One screw drives both fingers of an electric gripper and must hold them when the motor is off. Positions run from the lower face of its thrust bearing toward the fingers. The bearing has a 6 mm bore and is 9 wide, with an inner ring 9 mm across; an M6 x 0.5 lock nut, 3 thick, sits below it. A coupling hub with a 4 mm bore grips from -8 to -3.5 mm, its set screw at -5.75. Above the bearing the frame has a 10 mm throat to 10.5 mm. A bronze nut, Tr6 x 1 and 9 long, travels between 10.8 and 32.7 mm, and a bush with a 4 mm bore steadies the end from 33.1 to 37.1 mm. The screw carries 800 N either way and 357 mN m, and turns at about 1,000 rpm, greased, in dusty air; 1,000 a year.

Holding without power depends on the thread. With a lead of 1 mm on a 5.5 mm pitch diameter the lead angle is 3.3°, which locks down to a friction of 0.056; greased steel on bronze stays above that.

I turn the screw from 42CrMo4, grind the journals and blacken it. The 4.7 mm root carries 800 / 17.3 = 46 MPa. Thrust goes both ways, so a collar of 8.5 mm clamps the bearing's inner ring against the lock nut; it passes the 10 mm throat and stays within the ring's 9 mm. A groove of 5.2 mm separates the lock nut's thread from the ground seat.

The lower end is a 4 mm shank with a flat for the coupling's set screw, so the screw can't slip or raise a burr on the round. The upper end is ground to 3.97 mm and turns in the bush with 0.03 mm of play.

CAD program (build123d, mm):

```python
"""Lead screw, upright along Z. Z counts from the gripper's base: the thrust bearing's lower face, the brief's zero, lies at Z = 71."""

from build123d import *

LEAD = 0.3  # lead-in chamfer of the screw's ends and threads, not the thread's lead
SCREW_D = 6
SCREW_ROOT_D = 4.7
SCREW_SPAN = (82.8, 103.9)
THRUST_BEARING = (6, 17, 9, 9)  # 30/6-2RS: bore, outside, width, inner ring
THRUST_Y = 71
NOSE_D, NOSE_PLAY, COLLAR_D, COLLAR_T = 4, 0.03, 8.5, 1.2
THREAD_FROM = 67.5
RELIEF_D = 5.2
RELIEF_W = 1.1
SHAFT_D, SHAFT_FLAT, SHAFT_FLAT_L = 4, 1.5, 4
HOUSING_SPAN = (70, 108.1)
BEARING_TOP = THRUST_Y + THRUST_BEARING[2]
HUB_L = 4.5
JAW_L = 3.4
JAW_GAP = 0.2
COUPLING_Y = 54.7
SCREW_FOOT = COUPLING_Y + HUB_L + JAW_L + 2 * JAW_GAP


def screw_steps():
    """Diameter and upper end of each step of the lead screw, from its foot."""
    seat = THRUST_BEARING[0]
    return [(SHAFT_D, THREAD_FROM), (seat, THRUST_Y), (RELIEF_D, THRUST_Y + RELIEF_W), (seat, BEARING_TOP), (COLLAR_D, BEARING_TOP + COLLAR_T),
            (SCREW_ROOT_D, SCREW_SPAN[0]), (SCREW_D, SCREW_SPAN[1]), (NOSE_D - NOSE_PLAY, HOUSING_SPAN[1])]


with BuildPart() as screw:
    with BuildSketch(Plane.XZ) as profile:
        start = SCREW_FOOT
        for d, end in screw_steps():
            with Locations((0, start)):
                Rectangle(d / 2, end - start, align=Align.MIN)
            start = end
        for corner in ((SHAFT_D / 2, SCREW_FOOT), (THRUST_BEARING[0] / 2, THREAD_FROM), (SCREW_D / 2, SCREW_SPAN[1]), (NOSE_D / 2, start)):
            chamfer(profile.vertices().sort_by_distance(corner)[0], LEAD)
    revolve(axis=Axis.Z)
    with Locations((0, -SHAFT_FLAT, SCREW_FOOT)):
        Box(SHAFT_D, SHAFT_D, 2 * SHAFT_FLAT_L, align=(Align.CENTER, Align.MAX, Align.CENTER), mode=Mode.SUBTRACT)

result = screw.part
```
